Between an orbiting disc and a turning flange sits a sliding coupler. It passes on torque and lets the disc orbit by 0.45 mm. Positions are from its centre.

- Flange: a channel along X, 38 mm wide, 135 long and 10.2 deep, with an 80 mm round in the middle. Along Y, and as deep, a bay 59 mm wide reaches out to a 140 mm circle and gives room for the disc's lugs.
- Disc: two pairs of lugs along Y, 38 mm apart, from 36 to 62 mm out.
- In both guides the coupler runs on rows of five 5 × 10 mm rollers, one row on each flank, centred 49 mm out. It must keep each row together.
- A 47 mm shaft with 50 mm eccentrics turns in the centre.
- The coupler's face stops the ends of a roller row that lies between diameters 50 and 72.
- Grease passes through 8 mm holes at Y ±53.
- Torque: 445 N m rated, 2,225 N m in an emergency; 2,000 strokes a minute.
- Quantity: 4,000 a year.

At 2,225 N m each arm carries 2,225 / (2 × 0.049) = 22.7 kN, or 4.5 kN a roller, so the tracks must be hard and flat. The cross is O1 plate, 10 mm thick: laser-cut, milled all round, hardened through, and ground on its faces and tracks.

The arms measure 28 mm between tracks, which with two 5 mm rollers fills the 38 mm guide. Each track is 26 mm long for a 25.2 mm row. The lips at its ends stand 3 mm high, past the rollers' centres, so they hold the row, and they clear the guide by 2 mm.

A 78 mm hub keeps the arms square to their rollers. Its 52 mm bore clears the shaft and still covers nearly all of the bearing rollers' ends. The span of 130 mm leaves 2.5 mm at each end of the channel, against a slide of 0.45 to each side.

All four arms have the grease hole, so the cross fits any way round.

The part in build123d (millimetres):

```python
"""Cross."""

import math
from build123d import *

INNER_PCD = 106
GREASE_D = 8
CROSS_T = 10
CROSS_SPAN = 130
CROSS_HUB_D, CROSS_BORE_D = 78, 52  # a stiff hub keeps the arms square to their rollers
ARM_W = 28  # between the roller tracks
LIP_H = 3
CROSS_CORNER_R = 2.25
CROSS_ROOT_R = 6
ROW_AT = 49
TRACK_L = 26
LUG_R = 2


def polar(pcd, angle):
    return pcd / 2 * math.cos(math.radians(angle)), pcd / 2 * math.sin(math.radians(angle))


def spaced(pcd, count, start=0):
    return [polar(pcd, start + 360 * k / count) for k in range(count)]


ARM_HOLES = spaced(INNER_PCD, 4)


def cross_outline():
    """Hub and four arms; each flank has a roller track between two lips."""
    with BuildSketch() as cross:
        Circle(CROSS_HUB_D / 2)
        with PolarLocations(0, 2, angular_range=180):
            Rectangle(CROSS_SPAN, ARM_W + 2 * LIP_H)
        fillet([v for v in cross.vertices() if math.hypot(v.X, v.Y) < ROW_AT], CROSS_ROOT_R)
        fillet([v for v in cross.vertices() if math.hypot(v.X, v.Y) > ROW_AT], LUG_R)
        with PolarLocations(ROW_AT, 4):
            with GridLocations(0, ARM_W + 2 * LIP_H, 1, 2):
                RectangleRounded(TRACK_L, 2 * LIP_H, CROSS_CORNER_R, mode=Mode.SUBTRACT)
    return cross.sketch


with BuildPart() as cross:
    extrude(cross_outline(), CROSS_T)
    Hole(CROSS_BORE_D / 2)
    with Locations(*ARM_HOLES):
        Hole(GREASE_D / 2)

result = cross.part
```
